In a robot's wrist, six screws hold the thin steel cup of a strain wave gear to the tool flange. Two locating pins clock the joint. Their free ends are only a slip fit in the cup, and a pin that worked loose would drop into the running gear.

- Job: keep both pins in, without adding fasteners.
- Cup's boss, seen from inside: 23 mm across, with an 11 mm hole that a centring stub fills.
- Screws: six M3 on a 17 mm circle, heads 3 high.
- Pins: two of 3 mm on an 18.5 mm circle, opposite each other, each midway between two screws.
- A spinning hub ends 8.5 mm from the boss's face. The head of the screw in its middle, 5.5 mm across, stands 3 mm nearer.
- Grease, no water. 600 a year.

A flat ring under the screw heads covers both pins and adds no fastener. The pins are loaded crosswise and hardly push along their length, so 1 mm is thick enough. With the 3 mm heads on top, 4.5 mm stay free before the spinning hub. The hub's own screw head comes within 1.5 mm of their level, but it turns in the middle of their circle, 3 mm clear of them sideways.

The outside is 24 mm. The pins reach out to a radius of 10.75, so the ring covers them with 1.25 to spare. The hole is 10 mm, which leaves 1.8 mm of metal both inside and outside the 3.4 mm screw holes.

It is laser cut from stainless 304 sheet, which needs no plating that could flake into the gear. The screw holes are drilled, and the ring is tumbled, because a burr would tilt it under the heads.

The model, in CadQuery:

```python
"""Keeper ring. z runs along the tool flange's axis, out toward the tool; the boss's face lies at z = 53, and the ring from 52 to 53."""

import cadquery as cq

CLEARANCE = {3: 3.4, 4: 4.5, 5: 5.5, 6: 6.6}
JT6_SEAT = 31.5
SPLINE_W = 6
CUP_DEPTH = 18.5
CUP_BOSS = (23, 11, 3)
KEEPER_D, KEEPER_T = 24, 1  # under the flexspline's screws; it shuts the dowels in

keeper = (
    cq.Workplane("XY", origin=(0, 0, JT6_SEAT + SPLINE_W + CUP_DEPTH - CUP_BOSS[2] - KEEPER_T))
    .circle(KEEPER_D / 2)
    .circle(CUP_BOSS[1] / 2 - 0.5)
    .polarArray(17 / 2, 15, 360, 6)
    .circle(CLEARANCE[3] / 2)
    .extrude(KEEPER_T)
)

result = keeper
```
